At each fingertip of an air-driven therapy glove, a cover must close over the last bellows' end and keep its neck on its spigot. Demand is 100,000 a year.

Datum: x runs along the bellows toward the fingertip, z is up, and the origin lies on the cloth under the foot, which rises 25° toward +x. The bellows' axis is at z = 11. Its 12.5 mm neck enters at x = -6.5 and ends at x = -2 against a collar of 13.8 mm diameter. The spigot in the neck widens from 10.5 mm at x = -6.5 to 12.3 mm at x = -4.5. The foot under it has a cradle, 12.6 mm wide and from x = -6.4 to -5.2, which backs the neck from below up to z = 7.6, and two upright prongs. Each has a ledge facing down at z = 9.7, from y = 3.5 to 4.3 on both sides, 3.8 mm long and centred on x = 1.6. A brace of the foot reaches x = 4.9.

The bellows pushes with 19 N, which the foot takes, and pulls with 11 N. The cover goes on from above by hand, after the leak test, and nothing may snag on clothing.

The cover is a white ABS box, injection moulded, with 1.2 mm walls. It is 13 mm long, which takes in the neck, the collar and the foot's brace. It is 20 mm high at its middle and tapers from 18 to 16 mm in width, so the inside clears the 13.8 mm collar at the axis and above it. The outer edges are rounded to 1 mm.

The rear wall has a notch 12.7 mm across, open at the bottom. It drops over the neck and backs it where the spigot spreads it. The front wall is closed.

Two legs hang from the roof, each with a 0.8 mm hook whose top is at z = 9.5. That leaves 0.2 mm of play under the ledges, so the hooks can pass them and spring in. A slit in the roof over each hook lets the mould form its upper face without a slide. The bottom edge is cut at 25° to follow the cloth round the foot.

CAD program (CadQuery, mm):

```python
"""Tip anchor."""

import math
import cadquery as cq

DRAFT = 1.0
SLOPE = math.tan(math.radians(DRAFT))
FIT = 0.1
NECK_D = 12.5
AXIS_H = 11  # of the bellows, above the cloth
TIP_L = 13
ANCHOR_W = 18
ANCHOR_TOP = 16
ANCHOR_H = 20
ANCHOR_WALL = 1.2
ANCHOR_R = 1
TIP_TILT = 25  # a tip anchor leans forward on its foot
SLIT_Y = 4.1
SLIT_W = 1
TIP_SLIT_L = 6
CATCH_Z = 9.5
TIP_CATCH_L = 3.8
TIP_CATCH_X = 1.6
CATCH_T = 1.1
BARB_W = 0.8


def frustum(length, width, z0, z1, lean_l=SLOPE, lean_w=SLOPE):
    """A block that is length x width at z0 and narrows toward z1."""
    high = z1 - z0
    return cq.Workplane("XZ", origin=(0, 0, z0)).wedge(
        length, high, width,
        high * lean_l, high * lean_w, length - high * lean_l, width - high * lean_w,
        centered=(True, False, True),
    )


ANCHOR_LEAN = (ANCHOR_W - ANCHOR_TOP) / 2 / ANCHOR_H
NOTCH_R = NECK_D / 2 + FIT


def anchor_form(length, wall=0.0, below=4):
    return frustum(length + 2 * (below * SLOPE - wall), ANCHOR_W + 2 * (below * ANCHOR_LEAN - wall), -below, ANCHOR_H - wall, SLOPE, ANCHOR_LEAN)


def anchor_notch(length, end):
    """Room for a bellows' neck in that end wall, open at the bottom."""
    return (
        cq.Workplane("YZ", origin=(end * length / 2, 0, 0))
        .moveTo(-NOTCH_R - 0.25, -5)
        .lineTo(NOTCH_R + 0.25, -5)
        .lineTo(NOTCH_R, AXIS_H)
        .threePointArc((0, AXIS_H + NOTCH_R), (-NOTCH_R, AXIS_H))
        .close()
        .extrude(ANCHOR_WALL + 0.5, both=True)
    )


length = TIP_L
tilt = TIP_TILT
catch_l = TIP_CATCH_L
catch_x = TIP_CATCH_X
slit_l = TIP_SLIT_L
open_ends = (-1,)

roof, inner = ANCHOR_H - ANCHOR_WALL, SLIT_Y + SLIT_W / 2

cover = anchor_form(length).edges("not <Z").fillet(ANCHOR_R)
cover = cover.cut(anchor_form(length, ANCHOR_WALL, 5))
for end in open_ends:
    cover = cover.cut(anchor_notch(length, end))

# two snap legs
leg = (
    cq.Workplane("YZ", origin=(catch_x, 0, 0))
    .polyline([
        (inner, roof), (inner - 0.1, CATCH_Z), (inner - 0.1 - BARB_W, CATCH_Z), (inner - 0.1 - BARB_W, CATCH_Z - 0.5), (inner, CATCH_Z - 2),
        (inner + CATCH_T - 0.12, CATCH_Z - 2), (inner + CATCH_T, roof),
    ])
    .close()
    .extrude(catch_l, both=True)
)
foot_l = catch_l - roof * SLOPE
leg_draft = (
    cq.Workplane("XZ", origin=(catch_x, 0, 0))
    .polyline([(-foot_l / 2, 0), (foot_l / 2, 0), (catch_l / 2, roof), (-catch_l / 2, roof)])
    .close()
    .extrude(ANCHOR_W / 2, both=True)
)
leg = leg.intersect(leg_draft)
cover = cover.union(leg).union(leg.mirror("XZ"))

# the slits over their barbs
slits = (
    cq.Workplane("XY", origin=(catch_x / 2, 0, roof))
    .pushPoints([(0, -SLIT_Y), (0, SLIT_Y)])
    .rect(slit_l, SLIT_W)
    .extrude(2 * ANCHOR_WALL)
)
cover = cover.cut(slits)

below_foot = (
    cq.Workplane("XY")
    .transformed(rotate=(0, -tilt, 0))
    .rect(3 * length, 2 * ANCHOR_W)
    .extrude(-ANCHOR_H)
)
result = cover.cut(below_foot)
```
